Outer housing for a drone's camera head, 60 a year. Datum: where its two axes cross. The whole head rolls about the line of flight. Inside, a camera drum of 77.2 mm radius and 56 mm width tilts on the cross axis, whose joint reaches 71 mm to one side. The cameras look through panes up to 42 mm wide, from straight ahead round to 20° past square to the roll axis, on one side only. When stowed they face the other side, and the drum's plain back should close the view.

Behind, the housing fits over a carrier whose rim has a radius of 77.8 mm at the drum. From the rim two fences, 1.2 mm thick and 28 mm either side of centre, reach forward to the drum on the viewing side, 77.6 mm high. Two screw bosses stand on the viewing side, 81 mm behind the datum and 18 mm either side of centre. A fixed ring starts at 93.5 mm. The recess round the head leaves 90 mm radius, but closes in ahead of it; it belongs to a nose hood that unscrews. Rain, ice, 140 km/h.

The drum sets the shape. A flat band of 80 mm outer radius, 66 mm wide, runs round it with 0.8 mm inside, and rounded cheeks 76 mm out close the sides over the tilt joint. Behind the axes the same section runs straight back to 90 mm, which leaves a 3.5 mm running gap to the fixed ring.

The air presses with less than 20 N at 140 km/h, so a 2 mm wall is stiff enough. It is sintered in PA12 and painted; the double curves and the slot need no tool that way.

The slot is 53 mm wide, narrower than the drum, so when stowed the drum's back closes it from inside as far as the datum. Behind that the band runs straight on and the drum curves away, to 32 mm under the band at the slot's end. Seen square on, the drum still closes the view there, and the carrier's fences shut the sides, but the slot is not filled. It starts 36° past straight ahead and ends 62 mm behind the datum, which leaves an unbroken band for the two screws. These are the only fixings, so the shell draws off forward for access, once the nose hood is off. The band also has a field sunk 0.5 mm, 57 mm wide, on the closed side.

Water that gets in past the drum gathers on the closed side, which lies lowest when stowed. The carrier's rim leaves it only 0.2 mm to run out aft, so in an undrained shell it would stand, and could freeze the drum fast. A 6 mm drain hole therefore goes through the sunk field, on the centre line 70 mm behind the datum, where the drum is 45 mm clear of the wall. The hole empties the pool, but the 0.8 mm gap under the drum holds some water by capillary pull, and that can still freeze the drum fast. On the ground the gap can be blown dry before a frost; in flight the risk stays.

The part in CadQuery (millimetres):

```python
"""Head shell, built about the point where the two axes cross: x along the tilt axis, y aft, z to the viewing side.

CAMERA_Y, HEAD_REAR, YOKE_Y and INLAY_REAR count from the tip of the aircraft's nose.
"""

import math
import cadquery as cq

UP, DOWN = 1, -1  # the viewing and the closed side, as stowed
LEFT, RIGHT = 1, -1
SIDES = (LEFT, RIGHT)
CAMERA_Y = 302  # where the two axes cross
HEAD_R, BAND_R, BAND_W, HEAD_REAR, HEAD_WALL = 76, 80, 66, 392, 2
CLEAR = {3: 3.4, 4: 4.5, 5: 5.5, 6: 6.6}  # ISO 273 clearance holes
YOKE_Y = 391
INLAY_W, INLAY_T, INLAY_REAR, INLAY_CORNER = 57, 0.5, 376, 8  # the sunk field in the head's band
SLOT_W, SLOT_FROM, SLOT_REAR = 53, 36, 62  # the cameras' slot, stowed upward: from so many degrees under the line of flight, to so far behind the axis; its front end makes a seam across the band
DRAIN_D, DRAIN_Y = 6, 70  # the hole that lets water out of the closed side: diameter, and how far behind the axis


def sin(degrees):
    return math.sin(math.radians(degrees))


def cos(degrees):
    return math.cos(math.radians(degrees))


def rounds(places, d, z0, z1):
    """A cylinder from z0 to z1 at each place."""
    return cq.Workplane("XY", origin=(0, 0, z0)).pushPoints(places).circle(d / 2).extrude(z1 - z0)


def head_half(wall):
    r, band, half = HEAD_R - wall, BAND_R - wall, BAND_W / 2 - wall / 3
    return (
        cq.Workplane("XZ")
        .moveTo(-r, 0)
        .lineTo(r, 0)
        .threePointArc((r * cos(35) + 1, r * sin(35) + 3), (half, band))
        .lineTo(-half, band)
        .threePointArc((-r * cos(35) - 1, r * sin(35) + 3), (-r, 0))
        .close()
    )


def head_barrel(wall, length):
    return head_half(wall).extrude(-length).mirror("XY", union=True)


def head_form(wall):
    """A ball with a flat band round it, drawn out aft into a barrel; about the crossing of the camera's axes."""
    ball = head_half(wall).revolve(180, (0, 0, 0), (1, 0, 0))
    return ball.union(head_barrel(wall, HEAD_REAR - CAMERA_Y + wall))


def head_band(side, width, depth, rear):
    """A strip of the band: from where the slot ends in front, round to the top or the belly, and straight on aft."""
    outer, inner = BAND_R + 1, BAND_R - depth
    return (
        cq.Workplane("YZ")
        .moveTo(-outer * cos(SLOT_FROM), -outer * sin(SLOT_FROM))
        .threePointArc((-outer * cos(60), side * outer * sin(60)), (0, side * outer))
        .lineTo(rear, side * outer)
        .lineTo(rear, side * inner)
        .lineTo(0, side * inner)
        .threePointArc(
            (-inner * cos(60), side * inner * sin(60)),
            (-inner * cos(SLOT_FROM), -inner * sin(SLOT_FROM)),
        )
        .close()
        .extrude(width / 2, both=True)
        .edges("|Z and >Y")
        .chamfer(INLAY_CORNER)
    )


SHELL_SCREWS = [(side * 18, YOKE_Y - 8 - CAMERA_Y) for side in SIDES]

result = (
    head_form(0)
    .cut(head_form(HEAD_WALL))
    .cut(head_band(DOWN, INLAY_W, INLAY_T, INLAY_REAR - CAMERA_Y))
    .cut(head_band(UP, SLOT_W, 2 * HEAD_WALL, SLOT_REAR))
    .cut(rounds(SHELL_SCREWS, CLEAR[3], BAND_R - HEAD_WALL, BAND_R))
    .cut(rounds([(0, DRAIN_Y)], DRAIN_D, -BAND_R, 2 * HEAD_WALL - BAND_R))
)
```
